To lift a weak elbow, a small drive pulls on the child's forearm with up to 43 N. We need the piece that takes this pull and spreads it round the arm, 54 mm across at that place. It sits 118 to 133 mm below the elbow.

The drive ends in a round ball mount with a 14 mm foot, an M4 screw and a 21 mm barrel. It pulls at the ball's middle, 14.5 mm above the foot's underside. With the elbow nearly straight, almost the whole pull runs along the forearm, toward the elbow. The foot's centre is 35.5 mm in front of the arm's axis. As the elbow bends, the drive's pin leans toward the hand, so the foot must face 16° that way to keep the mount inside its swing. A 10 mm webbing strap with a buckle closes the piece behind the arm. It is worn on bare skin or a sleeve for half an hour, and must go on without passing over the hand. Twenty a year, sized to the child.

Half a ring is enough, because the strap does the rest. The band spans 184° at 27 mm radius, so its mouth is as wide as the arm and it drops on from the front.

It is printed in PLA on its edge, so the layers run round the arm and carry the bending. If the drive pulls straight off the arm, each strap end takes 21.5 N. The strap lies outside the band, so on a lever of about 34 mm that is 0.73 N m, and the 12 by 6 mm section sees about 10 MPa.

The band alone would be too narrow for the pull with the elbow nearly straight. Then 43 N runs along the arm, 49 mm in front of its axis, and tips the cuff with 2.1 N m. From the strap to the band's upper edge is only 6 mm, so that edge would have to bear 350 N, and would dig into the arm. The strap would have to pull back as hard, 175 N at each end, and by the same sum the section would see about 83 MPa, where PLA breaks at 50 to 60. So a tongue in front reaches 60 mm from the strap toward the elbow, 6 mm thick and 40 mm wide at its pad. It leans outward, because the arm is about 2 mm thicker all round up there, and because a 4 mm pad of soft foam is glued under its last 20 mm. The pad's middle is 50 mm from the strap, which brings the load down to 42 N, or 0.05 MPa on the skin. The cuff is printed with the tongue upward, so the tongue bends across the layers, with about 9 MPa, which PLA bears. Its end stays at least 58 mm below the elbow, clear of the upper arm when the elbow bends. With the elbow fully bent, the pull stands about 45° off the arm. The strap then holds 30 N of lift and 33 N against the tipping, and the 12 by 6 mm section sees about 15 MPa, which PLA bears too. Whether it then slides up the arm must be tried at a low pull first.

The foot gets a 16 mm pad that stands 2.5 mm proud and is tilted by 16°. That height leaves more than 1 mm of plastic under the M4 insert's hole. The pad is wider than the band and needs some support in printing. The strap ends sit on small pads, 10° in from each tip, with blind holes for M3 inserts. At the two tips, the strap draws the inner short edges against bare skin, and square ones would dig in. So all edges of the band, long and short, are rounded by 1 mm, and the tongue's edges too.

CAD program (CadQuery, mm):

```python
"""Forearm cuff. Origin on the arm's axis, in the middle of the band's width; y points to the front, z up the arm to the elbow."""

from math import cos, radians, sin
import cadquery as cq

BARREL_D = 21
LEAD_IN = 0.4
INSERT_D = 5
INSERT_HOLE_DEPTH = 6.6
PAD_D = 16
FOREARM_CUFF_R, FOREARM_CUFF_T, FOREARM_CUFF_W, FOREARM_CUFF_ENDS = 27, 6, 12, (-2, 182)
TONGUE_ROOT, TONGUE_TIP, TONGUE_ENDS = (27.5, -4), (34, 60), (52, 128)  # radius and height of its inner face, and its angles
EDGE_ROUND = 1  # on all edges of the band and the tongue
STRAP_INSERT_D = 4
STRAP_INSERT_DEPTH = 5
STRAP_PAD_D = 9
STRAP_PAD_H = 0.6


def seat(at, swing, rise=0):
    """A seat that faces backward, swung outward and raised by these angles; its x lies level and points outward."""
    s, r = radians(swing), radians(rise)
    return cq.Plane(at, (cos(s), sin(s), 0), (sin(s) * cos(r), -cos(s) * cos(r), sin(r)))


def round_seat(radius, angle, z=0, rise=0):
    """A seat on a cylinder about z."""
    a = radians(angle)
    return seat((radius * cos(a), radius * sin(a), z), angle + 90, rise)


FOREARM_SEAT = round_seat(FOREARM_CUFF_R + FOREARM_CUFF_T + 2.5, 90, 0, -16)
FOREARM_SCREW_SEATS = [round_seat(FOREARM_CUFF_R + FOREARM_CUFF_T + STRAP_PAD_H, end + inward) for end, inward in zip(FOREARM_CUFF_ENDS, (10, -10))]


def cut_insert_hole(body, plane, d, depth):
    hole = cq.Workplane(plane).circle(d / 2).extrude(-depth)
    lead_in = cq.Solid.makeCone(d / 2 + LEAD_IN, d / 2, LEAD_IN, plane.origin, plane.zDir * -1)
    return body.cut(hole).cut(cq.Workplane(obj=lead_in))


def add_mount_seats(body, seats, depth=5):
    """A flat pad for each ball mount, room for its barrel, and the hole for its insert."""
    for plane in seats:
        room = cq.Solid.makeCone(PAD_D / 2 + 1, BARREL_D / 2 + 5, 10, plane.origin, plane.zDir)
        body = body.union(cq.Workplane(plane).circle(PAD_D / 2).extrude(-depth))
        body = body.cut(cq.Workplane(obj=room))
        body = cut_insert_hole(body, plane, INSERT_D, INSERT_HOLE_DEPTH)
    return body


def add_screw_seats(body, seats):
    """A pad for each screwed end of a strap. Its insert's hole is blind, so that no metal can reach the skin."""
    for plane in seats:
        body = body.union(cq.Workplane(plane).circle(STRAP_PAD_D / 2).extrude(-3 * STRAP_PAD_H))
        body = cut_insert_hole(body, plane, STRAP_INSERT_D, STRAP_INSERT_DEPTH)
    return body


def cuff_band(radius, thickness, low, high, start, end):
    return (
        cq.Workplane("XZ")
        .center(0, 0)
        .moveTo(radius + thickness / 2, (low + high) / 2)
        .rect(thickness, high - low)
        .revolve(end - start, (0, 0, 0), (0, 1, 0))
        .edges()
        .fillet(EDGE_ROUND)  # the strap draws the tips against the skin
        .rotate((0, 0, 0), (0, 0, 1), start)
    )


def cuff_tongue():
    """It keeps the drive from tipping the cuff. It leans off the arm, with room for a 4 mm foam pad, glued under its last 20 mm and not drawn."""
    (root_r, low), (tip_r, high) = TONGUE_ROOT, TONGUE_TIP
    start, end = TONGUE_ENDS
    return (
        cq.Workplane("XZ")
        .polyline([(root_r, low), (root_r + FOREARM_CUFF_T, low), (tip_r + FOREARM_CUFF_T, high), (tip_r, high)])
        .close()
        .revolve(end - start, (0, 0, 0), (0, 1, 0))
        .edges()
        .fillet(EDGE_ROUND)
        .rotate((0, 0, 0), (0, 0, 1), start)
    )


part = cuff_band(FOREARM_CUFF_R, FOREARM_CUFF_T, -FOREARM_CUFF_W / 2, FOREARM_CUFF_W / 2, *FOREARM_CUFF_ENDS)
part = part.union(cuff_tongue())
part = add_mount_seats(part, [FOREARM_SEAT], depth=6)
part = add_screw_seats(part, FOREARM_SCREW_SEATS)

result = part
```
